A power socket has to stand above a motor's flat top, with space below it for four coiled 2.6 mm leads. Design the piece between them. Heights are in mm from the motor's top, positions from the socket's centre.

- Socket: flange 38 square, underside at 26.4. Its back is 26 across and reaches 11 down with its solder cups.
- Four M3 screws at (±15, ±15) run through the socket and this piece into the motor, without threadlocker. The socket is painted, and a serrated washer under each screw head bites into its flange.
- The motor has a bare seat round each screw, 6.1 across and 0.7 deep.
- Rubber gaskets above and below: 40 square, 2 thick, bore 30, with 6.2 holes round the screws. Each must be squeezed to 1.7, no further.
- The socket's shell must be earthed to the motor through this piece.
- Footprint up to 48 square.
- IP65, on the outside of the motor, up to 100 °C.
- 20,000 a year.

The body is a plain square tube, so it is sawn from a 6063-T6 extrusion, 41 mm square with a 30 mm bore. No casting die is needed. The bore passes the socket's 26 mm back and leaves 15.4 mm under the solder cups for the leads.

The body is 23 mm high. At each screw a 6 mm foot is left standing when the ends are milled. The upper feet are 1.7 mm high and carry the socket. The lower ones are 2.4 mm: 1.7 mm of gasket space and 0.7 mm in the motor's seats, which also locate the riser.

The feet meet metal, so the screws can be driven tight while the rubber stays at 1.7 mm, a squeeze of 15 percent. The outside is painted but the feet are left bare, so they earth the riser to the motor. Against the socket's paint they are no sure contact: its earth path runs through the serrated washers and the screws, so the washers must not be left out.

The screws have 3.4 mm holes, which leave 1.3 mm of wall in each foot. A 0.3 mm chamfer leads the lower feet in.

The model, in build123d:

```python
"""Riser. z = 0 is the lower end of its tube, 1.7 above the motor's top."""

from build123d import *

CLEARANCE = {2: 2.4, 2.5: 2.9, 3: 3.4, 4: 4.5, 5: 5.5}
RISER = 41
RISER_H = 23
RISER_BORE = 30
RISER_PILOT = 0.7
SOCKET_SCREWS = 30
SOCKET_SCREW = 3
GASKET_GAP = 1.7
FOOT_D = 6
FOOT_CHAMFER = 0.3
UP = (Align.CENTER, Align.CENTER, Align.MIN)


def quarters(x, y):
    return [(x, y), (-y, x), (-x, -y), (y, -x)]


def lifted(spots, z):
    return [(x, y, z) for x, y in spots]


def socket_screws():
    return quarters(SOCKET_SCREWS / 2, SOCKET_SCREWS / 2)


def riser_profile():
    with BuildSketch() as profile:
        RectangleRounded(RISER, RISER, 2)
        Circle(RISER_BORE / 2, mode=Mode.SUBTRACT)
    return profile.sketch


def riser_ends():
    """The soles of its feet, which enter the housing, and the tops of those that carry the socket."""
    return -GASKET_GAP - RISER_PILOT, RISER_H + GASKET_GAP


low, high = riser_ends()
with BuildPart() as part:
    extrude(riser_profile(), RISER_H)
    with Locations(*lifted(socket_screws(), low)):
        Cylinder(FOOT_D / 2, high - low, align=UP)
    chamfer(part.edges().group_by(Axis.Z)[0], FOOT_CHAMFER)
    with Locations(*socket_screws()):
        Hole(CLEARANCE[SOCKET_SCREW] / 2)

result = part.part
```
